An oil tank stands on the steel loft of a transportable power station and has to be bolted down at both ends.
- Tank: 1,100 mm long, 400 mm wide, folded from 3 mm steel, with a flat underside. Full, it weighs about 240 kg.
- The deck has two 11 mm holes at each end, 24 mm outside the tank's end wall and 140 mm to each side of its middle. M10 bolts go in from above.
- The station is craned and trucked, so allow for a jolt that lifts the tank with its own weight.
- The tank must come off the deck again.
- Needed: 80 a year, alike for both ends.

The tank's weight can go straight down through a flat plate, so I don't need a bent bracket. The foot is a 90 × 360 mm piece of 6.35 mm S235, laser-cut and welded under the tank's end. Half its width lies under the tank and half sticks out for the bolts.

It stops 20 mm short of the tank's sides, which leaves room for the weld at its ends. The holes are 11 mm, 24 mm out from the end wall, where a socket still fits round an M10 head, and the plate's edge lies 21 mm beyond their centres.

A jolt of one tank's weight upward puts about 600 N on each bolt. Over 24 mm that makes 14.4 N·m, which spreads from the bolt's 16 mm head to about 64 mm of plate at the end wall. That is 33 MPa, against S235's yield of 235 MPa. The corners are rounded to 8 mm, and the foot is painted with the tank.

The part in CadQuery (millimetres):

```python
"""Tank foot."""

import cadquery as cq

T6 = 6.35
CLEAR = {3: 3.2, 5: 5.5, 6: 6.6, 8: 9, 10: 11, 12: 13.5, 16: 17.5, 20: 22, 24: 26}  # ISO 273 clearance holes
SIDES = (-1, 1)
TANK = (1100, 400, 480)
TANK_FOOT = 100
TANK_BOLT = (574, 140)

foot = (
    cq.Workplane("XY")
    .box(TANK_FOOT - 10, TANK[1] - 40, T6, centered=(True, True, False))
    .edges("|Z")
    .fillet(8)
    .faces(">Z")
    .workplane(origin=(0, 0, 0))
    .pushPoints([(TANK_BOLT[0] - TANK[0] / 2, s * TANK_BOLT[1]) for s in SIDES])
    .hole(CLEAR[10])
)

result = foot
```
